The lowest plate of an indoor delivery robot closes its base and ties the frame together. Datum: the robot's centre, x along, y across.
- Underside 20 mm above the floor.
- Fits inside an upright steel strip, 850 x 549.4 mm inside, corners R80. On both long sides the strip is open from x −86.5 to 86.5, and a cover screwed on from inside closes each gap: 172 mm wide at the plate's height, 225 mm above it. Two steel walls stand on it, outer faces at y ±66.
- Castors at (±320, ±182) sweep an 87 mm radius; the two at −x also rock 2 mm along x.
- Drive wheels of 165 mm diameter, at x 0, y ±215 to ±260, come out sideways.
- Motors above, at y ±102 and x 55 to 208, need cooling air.
- Buffers with M6 threads at (145, ±196) each press down with up to 550 N; a cross rib at x 216.5 leads this to the walls.
- A loudspeaker centred on (−185, 110) takes M4 screws at (−164, 131) and (−206, 89). An electronics box takes M4 at (242, ±23).
- 200 a year.

The plate is welded to strip, walls and rib, so it is S235 like them, 4 mm thick, laser-cut flat. Four millimetres also holds the M4 threads for loudspeaker and box without nuts.

Each castor gets a slot of 188 x 176 mm; the extra length lies along x, where two castors rock. This leaves only 4.7 mm at the long edges, which the welded strip backs up. The wheel openings are 173 mm wide and run out through the edge, so a 165 mm wheel passes sideways.

Two openings of 300 x 84 mm, from x −130 to 170, let air in under the motors and save weight, with 20 mm of plate left beside the walls. Six 7 mm holes let the sound out. The buffers' M6 screws pass 6.6 mm holes from below. After cutting, the edges round the openings are dressed, and the plate is coated with the frame.

CAD program (OpenSCAD, mm):

```openscad
// Floor plate.

$fn = 192;

SIDES = [-1, 1];  // along y: the door side, then the far side; along x: left, then right
FREE_M6 = 6.6;  // clearance hole
LENGTH = 860;
WIDTH = 560;
BASE_R = 85;
CLEARANCE = 20;
RIM_T = 3;
RIM_PLAY = 0.3;
SKIRT_T = 2;
POST_X = 145;
FLOOR_T = 4;
END_X = LENGTH / 2 - SKIRT_T;
RIM_Y = WIDTH / 2 - SKIRT_T - RIM_PLAY;
GATE_X = 86.5;
SPEAKER_AT = [-185, 110];
SPEAKER_PITCH = 42;
WHEEL_W = 45;
ROCKER_Y = 192;  // inner face
ROCKER_T = 8;
POST_Y = ROCKER_Y + ROCKER_T / 2;
CASTOR_X = 320;
CASTOR_Y = 182;
CASTOR_WELL = [188, 176];  // as far out as the rim lets them swivel
WHEEL_IN = 23;
WHEEL_Y = ROCKER_Y + WHEEL_IN + WHEEL_W / 2;
CHARGE_DIODE_AT = [242, 0];
CHARGE_DIODE_PITCH = [0, 46];
SCREW_D = 4;

BUFFER_SEATS = [for (s = SIDES) [POST_X, s * POST_Y]];
SPEAKER_SCREWS = [for (s = SIDES) SPEAKER_AT + s * [SPEAKER_PITCH, SPEAKER_PITCH] / 2];
CHARGE_DIODE_SCREWS = [for (s = SIDES) CHARGE_DIODE_AT + s * CHARGE_DIODE_PITCH / 2];
CASTORS = [for (sx = SIDES, sy = SIDES) [sx * CASTOR_X, sy * CASTOR_Y]];

module rounded_rectangle(size, r) {
    offset(r = r)
        square([size[0] - 2 * r, size[1] - 2 * r], center = true);
}

module slot(size) {
    hull()
        for (s = SIDES)
            translate([s * (size[0] - size[1]) / 2, 0])
                circle(d = size[1]);
}

module holes(places, d) {
    for (p = places)
        translate(p)
            circle(d = d);
}

module plate() {
    translate([0, 0, CLEARANCE])
        linear_extrude(height = FLOOR_T)
            difference() {
                rounded_rectangle([2 * (END_X - RIM_T), 2 * (RIM_Y - RIM_T)], BASE_R - SKIRT_T - RIM_T);
                for (p = CASTORS)
                    translate(p)
                        slot(CASTOR_WELL);
                for (s = SIDES)
                    translate([0, s * (WHEEL_Y + WHEEL_W / 2)])
                        rounded_rectangle([2 * GATE_X, 2 * WHEEL_W + 10], 8);
                for (s = SIDES)  // air comes in under the motors
                    translate([20, s * 128])
                        rounded_rectangle([300, 84], 20);
                translate(SPEAKER_AT)  // sound holes
                    for (i = [0:5])
                        rotate(i * 60)
                            translate([12, 0])
                                circle(r = 3.5);
                holes(BUFFER_SEATS, FREE_M6);
                holes(concat(SPEAKER_SCREWS, CHARGE_DIODE_SCREWS), SCREW_D);
            }
}

plate();
```
